Design the casing of an upright slurry pump on a dredging robot; 40 a year, replaced when worn.

Datum: the shaft's axis, and z = 0 on the flat plate that closes the casing from below.
- Impeller: 210 mm across, vane tips at radius 102 mm, vanes from z = 1 to 43, back vanes up to z = 56. Solids of 40 mm must pass.
- Six M10 screws go down into the deck at (184, 8), (109, 153), (−62, 171), (−196, 50), (116, −131) and (−104, −132).
- Bearing cartridge on top at z = 82: spigot 80 mm across and 24 mm long, four M8 screws on a 125 mm circle at 45° to the axes, O-ring 80 × 2.
- Outlet flange at (−160, −70), also at z = 82: 106 mm square, four M8 screws on an 82 mm square, the same O-ring.
- Pressure 3.7 bar with the outlet shut. Gritty water; nothing may leak through the threads.

A spiral passage with thick bosses calls for a casting, and 40 a year suits sand moulds with a core. Ductile iron is tough enough for stones and can be milled and tapped normally, which fits a part that gets replaced.

The passage is a circle of 155 mm radius, set off from the shaft by (7, 8) mm, running out in a wider sweep to the outlet. At the cutwater it leaves 42 mm beside the vane tips, so a 40 mm stone gets by. The room is 58 mm high, 2 mm above the back vanes.

Walls are 8 mm and the roof 10 mm. Only the outer wall holds the roof down, and the cartridge's boss is a stiff middle in it. For a plate clamped at 155 mm radius with a boss of 75 mm radius, 3.7 bar gives about 0.75 × 0.37 × (155² − 75²) / 10² = 51 MPa, and somewhat more by the outlet, where the wall stands farther out. Ductile iron yields at about 250 MPa; the rest is for wear.

Two pads rise to z = 82, where the metal is 24 mm thick. The M8 threads are blind, 15 mm deep, and leave 9 mm under them. Six ears, 14 mm high, take the M10 screws. Sides have 1.5° of draft, and the joint face, the pads and their bores are milled.

The model, in CadQuery:

```python
"""Volute."""

import math
import cadquery as cq

SCROLL_CENTRE, SCROLL_R, SWEEP_R, OUTLET, OUTLET_R = (7, 8), 155, 230, (-160, -70), 41  # from the cutwater on, the passage beside the vane tips is wider than a 40 mm stone
VOLUTE_WALL, VOLUTE_ROOM, VOLUTE_H, VOLUTE_PAD_H, EAR_W, EAR_H, DRAFT = 8, 58, 68, 82, 34, 14, 1.5
VOLUTE_ROOF, VOLUTE_THREAD = VOLUTE_PAD_H - VOLUTE_ROOM, 15  # the threads are blind
VOLUTE_BOLTS = [(184, 8), (109, 153), (-62, 171), (-196, 50), (116, -131), (-104, -132)]
OUTLET_PAD = 108
OUTLET_BOLTS = 82
CARTRIDGE_PILOT = 80
PUMP_MOTOR_PCD = 125
CARTRIDGE_PCD = PUMP_MOTOR_PCD  # the pump motor sits on the cartridge, and its tapped holes there stand right above these screws, so that a key reaches them
SIDES = (-1, 1)
CORD, GLAND_DEEP, GLAND_WIDE = 2, 1.6, 2.7  # O-rings: 20 % squeeze, 73 % fill
CLEAR = {3: 3.4, 4: 4.5, 5: 5.5, 6: 6.6, 8: 9, 10: 11, 12: 13.5, 16: 17.5, 20: 22}


def polar(r, angle, about=(0, 0)):
    return about[0] + r * math.cos(math.radians(angle)), about[1] + r * math.sin(math.radians(angle))


def ring(pcd, count, start=0):
    return [polar(pcd / 2, start + 360 * k / count) for k in range(count)]


def corners(dx, dy, about=(0, 0)):
    return [(about[0] + i * dx / 2, about[1] + j * dy / 2) for i in SIDES for j in SIDES]


def peg(d, length, places, z=0):
    """Cylinders that rise from places at height z."""
    return cq.Workplane("XY", origin=(0, 0, z)).pushPoints(places).circle(d / 2).extrude(length)


def meet(a, ra, b, rb):
    """The point ra from a and rb from b, left of the way from a to b."""
    apart = math.dist(a, b)
    angle = math.atan2(b[1] - a[1], b[0] - a[0]) + math.acos((ra**2 + apart**2 - rb**2) / (2 * ra * apart))
    return polar(ra, math.degrees(angle), a)


def toward(a, b, r):
    """The point r from a on the way to b."""
    return polar(r, math.degrees(math.atan2(b[1] - a[1], b[0] - a[0])), a)


def o_ring_seat(inside):
    """The diameter of the counterbore that takes an O-ring."""
    return inside + 2 * GLAND_WIDE


def scroll(grow, tongue):
    """The volute's plan: a circle set off from the shaft, a sweep out to the outlet, and the cutwater between them."""
    wide = meet(SCROLL_CENTRE, SWEEP_R - SCROLL_R, OUTLET, SWEEP_R - OUTLET_R)
    tip = meet(SCROLL_CENTRE, SCROLL_R + grow + tongue, OUTLET, OUTLET_R + grow + tongue)
    points = [toward(wide, SCROLL_CENTRE, SWEEP_R + grow), toward(wide, OUTLET, SWEEP_R + grow), toward(tip, OUTLET, tongue), toward(tip, SCROLL_CENTRE, tongue)]
    chord_middle = ((points[0][0] + points[1][0]) / 2, (points[0][1] + points[1][1]) / 2)
    plan = (
        cq.Workplane("XY")
        .moveTo(*points[0])
        .threePointArc(toward(wide, chord_middle, SWEEP_R + grow), points[1])
    )
    for end in (points[2], points[3], points[0]):
        plan = plan.tangentArcPoint(end, relative=False)
    return plan.close()


def volute_room():
    return scroll(0, 9).extrude(VOLUTE_ROOM, taper=DRAFT).faces(">Z").edges().fillet(7)


def volute_casting():
    casting = scroll(VOLUTE_WALL, 20).extrude(VOLUTE_H, taper=DRAFT).faces(">Z").edges().fillet(14)
    pad = cq.Sketch().rect(OUTLET_PAD, OUTLET_PAD).vertices().fillet(12)
    casting = casting.union(
        cq.Workplane("XY", origin=(*OUTLET, 0)).placeSketch(pad).extrude(VOLUTE_PAD_H, taper=DRAFT)
    )
    boss = cq.Solid.makeCone(76, 75, VOLUTE_ROOF, pnt=cq.Vector(0, 0, VOLUTE_ROOM))
    casting = casting.union(cq.Workplane(obj=boss))
    for x, y in VOLUTE_BOLTS:
        ear = (
            cq.Workplane("XY")
            .pushPoints([(0.92 * x, 0.92 * y)])
            .slot2D(0.16 * math.hypot(x, y) + EAR_W, EAR_W, math.degrees(math.atan2(y, x)))
            .extrude(EAR_H, taper=DRAFT)
        )
        casting = casting.union(ear)
    return casting.cut(volute_room())


VOLUTE_MOUTHS = [((0, 0), CARTRIDGE_PILOT, o_ring_seat(CARTRIDGE_PILOT)), (OUTLET, 2 * OUTLET_R - 6, CARTRIDGE_PILOT + 2 * CORD)]  # centre, bore and O-ring seat

volute = volute_casting().cut(peg(CLEAR[10], EAR_H, VOLUTE_BOLTS))
for centre, d, seat in VOLUTE_MOUTHS:
    volute = volute.cut(peg(d, VOLUTE_PAD_H - 30, [centre], 30))
    volute = volute.cut(peg(seat, GLAND_DEEP, [centre], VOLUTE_PAD_H - GLAND_DEEP))
threads = ring(CARTRIDGE_PCD, 4, 45) + corners(OUTLET_BOLTS, OUTLET_BOLTS, OUTLET)
volute = volute.cut(peg(8, VOLUTE_THREAD, threads, VOLUTE_PAD_H - VOLUTE_THREAD))

result = volute
```
